Filler for the joint where a steel water tube passes through a vacuum flange. It melts in a vacuum furnace with the tube upright and stays as part of the joint.

- Tube 4.76 mm outside, in a 4.9 mm hole 11.5 mm deep; both faces nickel plated.
- It lies round the tube on a flat floor 1.2 mm below the flange's sealing face, and the finished joint may not rise above that face.
- It must fill the whole gap and leave a visible fillet.
- Nothing that evaporates in vacuum, and no flux.
- Must stay solid in a 450 °C bake; helium leak under 1e-9 mbar l/s.
- 600 a year.

The gap holds π/4 × (4.9² - 4.76²) × 11.5 = 12.2 mm³, so the ring needs clearly more than that. One turn of 1.1 mm wire holds 17.8 mm³, or 1.45 times the gap, and is simply coiled and cut.

Fine silver suits the vacuum: no zinc or cadmium to boil off, and a melting point of 962 °C, well above the bake.

The shape here is the ring once melted: a collar of 4.85 mm bore, 1.2 mm high and 1.2 mm wide, with its outer corner sloped off by 1.0 mm. It ends level with the sealing face. It holds 17.0 mm³, nearly the whole turn, because the filler in the gap is counted into it. The fillet left on a real joint is smaller, about 5.5 mm³.

CAD program (build123d, mm):

```python
"""Tube braze ring."""

from build123d import *

TUBE_FILLET = 1.2
TUBE_RING_D = 4.85
EDGE = 0.2
UP = (Align.CENTER, Align.CENTER, Align.MIN)


def rim(part, d, z):
    """The round edge of diameter d at the height z."""
    circles = part.edges().filter_by(GeomType.CIRCLE)
    return circles.filter_by(lambda e: abs(2 * e.radius - d) + abs(e.arc_center.Z - z) < 0.001)


# A turn of wire, melted to a fillet; the filler that runs on into the gap is drawn in the fillet
outer_d = TUBE_RING_D + 2 * TUBE_FILLET
with BuildPart() as p:
    Cylinder(outer_d / 2, TUBE_FILLET, align=UP)
    Hole(TUBE_RING_D / 2)
    chamfer(rim(p, outer_d, TUBE_FILLET), TUBE_FILLET - EDGE)

result = p.part
```
